- The hand turns it to roll a 330 kg measuring unit along its plate.
- Datum: the top face of the shaft's upper bearing, which lies flush with the end of a 30 mm tube.
- The shaft is 9.98 across and stands 21 above the datum, with a flat 0.5 deep from 8 upward.
- The knob rests on the bearing's inner ring, 10 to 13.8 across, and must touch neither the outer ring nor the tube.
- A casting passes 43 from the shaft's axis at this height, and fingers must fit between it and the grip.
- Torque: 0.26 N m in steady travel, up to 0.9 N m when the drive slips.
- It must come off for service. 20 a year.

The passing casting limits the grip: at 36 across it leaves 25 for the fingers, and steady travel takes 0.26 / 0.018 = 14 N at the rim. A 12.5 nose, 6 long, lands on the inner ring alone and lifts the rest clear of the tube. Above it comes a 28 neck. It is that thick for the sake of the M5 set screw 13 up, which gets 9 of thread and bears on the shaft's flat, so a burr never locks the knob on.

The reamed bore is 22 deep for 21 of shaft, so the nose seats before the shaft bottoms. The top is closed and its edges are chamfered for the palm. Aluminium turns fast from bar and anodising stands up to hands; at 20 a year a mould would never pay.

CAD program (CadQuery, mm):

```python
"""Travel knob."""

import cadquery as cq

SMALL_BORE = 10
NOSE_D = 12.5
KNOB_NOSE = 6
KNOB_NECK = 28
KNOB_BORE_L = 22
KNOB_SCREW = 13
KNOBS = {"X": (36, 14, 20), "Y": (50, 12, 20), "Z": (45, 66, 25)}  # grip's diameter, neck's length, grip's length


def knob_profile(axis):
    d, neck, grip = KNOBS[axis]
    z = KNOB_NOSE + neck
    return [
        (SMALL_BORE / 2, 0),
        (NOSE_D / 2, 0),
        (NOSE_D / 2, KNOB_NOSE),
        (KNOB_NECK / 2, KNOB_NOSE),
        (KNOB_NECK / 2, z),
        (d / 2 - 2, z),
        (d / 2, z + 2),
        (d / 2, z + grip - 3),
        (d / 2 - 3, z + grip),
        (0, z + grip),
        (0, KNOB_BORE_L + 2),
        (SMALL_BORE / 2 - 0.15, KNOB_BORE_L + 2),
        (SMALL_BORE / 2 - 0.15, KNOB_BORE_L),
        (SMALL_BORE / 2, KNOB_BORE_L),
    ]


profile = knob_profile("X")

# M5 screw hole, from the neck's side into the bore
screw_hole = cq.Workplane("YZ", origin=(KNOB_NECK / 2, 0, KNOB_SCREW)).circle(5 / 2).extrude(-11)

result = (
    cq.Workplane("XZ")
    .polyline(profile)
    .close()
    .revolve(360, (0, 0, 0), (0, 1, 0))
    .cut(screw_hole)
)
```
